A rack vehicle needs a panel to close the lower part of each end face, between two wheels 140 mm across at (±322, 71); points are (x, height) in mm from the vehicle's middle, seen from outside. The panel's face lies 64 in front of the end plate and goes up behind a fascia that ends at height 88; M5 threads in lugs, undersides at 33, wait at x = ±210 and ±234, 47 behind the face. Through it must show four by three lamps a side, at a pitch of 32.5 by 14 about (±173, 60) and behind 134 by 45 windows, and a rangefinder 32 wide and 22 high at (0, 55), while panel devices of 22, 16 and 19 mm thread sit at (-89, 58), (-52, 58) and (54, 58); it meets dust and light knocks.

With the lugs facing down and the lamps facing out, an angle with a single bend does the job. It is 2 mm DC01, laser-cut, bent to a 2 mm inside radius and powder-coated.

The face runs from height 31 to 92, so it laps 4 mm behind the fascia and leaves no slit. It is 512 mm wide. Its ends are cut to arcs of 150 mm about the wheels, 5 mm clear of them. The underside is 62 mm deep, stops 2 mm short of the end plate and takes the screws from below, where they don't show.

Each lamp gets a slot of 29.5 × 11 mm, which leaves 3 mm bars. The grille measures 127 × 39 mm, so the window behind it covers every slot with at least 3 mm to spare. The rangefinder looks through an opening of 51 × 30 mm, which leaves it 4 mm above and below. The opening's lower edge lies 7 mm above the underside's inner face, which is what the bend needs (two and a half thicknesses and the radius). An opening 36 mm high would leave only 4 mm there, and the face would bulge. The device holes are 0.3 mm over thread size.

CAD program (build123d, mm):

```python
"""Lamp panel."""

from functools import cache
from build123d import *

DEPTH = 1100
CLEAR = {3: 3.4, 4: 4.5, 5: 5.5, 6: 6.6, 8: 9, 10: 11, 12: 13.5}
PLATE = 12
END_Y = 472
END_FACE = END_Y + PLATE
SKIN_T, SKIN_R = 2, 2
FACE_Y = DEPTH / 2
PANEL_Y, PANEL_LOW, PANEL_TOP, PANEL_HALF, PANEL_ARCH_D = FACE_Y - SKIN_T, 31, 92, 256, 150
LAMP_X, LAMP_Z = 173, 60
LAMP_GRID, LAMP_SLOT = (32.5, 14, 4, 3), (29.5, 11)
EYE_Z, EYE_WINDOW = 55, (51, 30)  # its lower edge stays 7 above the underside's inner face, clear of the bend
CONTROL_Z = 58
KEY_X, PORT_X, BUTTON_X = -89, -52, 54
KEY_THREAD = 22
PORT_THREAD = 16
BUTTON_THREAD = 19
PANEL_LUG_X = 222
PANEL_LUG_SCREWS = [(-12, 17), (12, 17)]
AISLE_X = 322
AISLE_Z = 71
BOTH = (-1, 1)


def holes(d, points):
    """Discs for round holes, to be added to a sketch that then cuts the sheet."""
    with BuildSketch(mode=Mode.PRIVATE) as sketch:
        with Locations(*points):
            Circle(d / 2)
    return sketch.sketch


def folded(points, t, r):
    """Section of a bent sheet: its middle line through the points, thickness t, inside radius r."""
    with BuildSketch(mode=Mode.PRIVATE) as sketch:
        with BuildLine():
            FilletPolyline(*points, radius=r + t / 2)
        trace(line_width=t)
    return sketch.sketch_local


PANEL_LINE = [(SKIN_T / 2, PANEL_TOP), (SKIN_T / 2, PANEL_LOW + SKIN_T / 2), (PANEL_Y - END_FACE - 2, PANEL_LOW + SKIN_T / 2)]


@cache
def make_lamp_panel():
    with BuildPart() as part:
        extrude(Plane.YZ * folded(PANEL_LINE, SKIN_T, SKIN_R), amount=PANEL_HALF, both=True)
        with BuildSketch(Plane.XZ):
            add(holes(PANEL_ARCH_D, [(s * AISLE_X, AISLE_Z) for s in BOTH]))
            with Locations((-LAMP_X, LAMP_Z), (LAMP_X, LAMP_Z)), GridLocations(*LAMP_GRID):
                RectangleRounded(*LAMP_SLOT, 2)
            with Locations((0, EYE_Z)):
                RectangleRounded(*EYE_WINDOW, 2)
            for x, thread in ((KEY_X, KEY_THREAD), (PORT_X, PORT_THREAD), (BUTTON_X, BUTTON_THREAD)):  # the 22 and 16 holes suit IEC 60947-5-1, which has no 19
                add(holes(thread + 0.3, [(x, CONTROL_Z)]))
        extrude(amount=-SKIN_T, mode=Mode.SUBTRACT)
        with BuildSketch(Plane.XY.offset(PANEL_LOW)):
            add(holes(CLEAR[5], [(s * PANEL_LUG_X + x, PANEL_Y - END_FACE - y) for s in BOTH for x, y in PANEL_LUG_SCREWS]))
        extrude(amount=SKIN_T, mode=Mode.SUBTRACT)
    return part.part


result = make_lamp_panel()
```
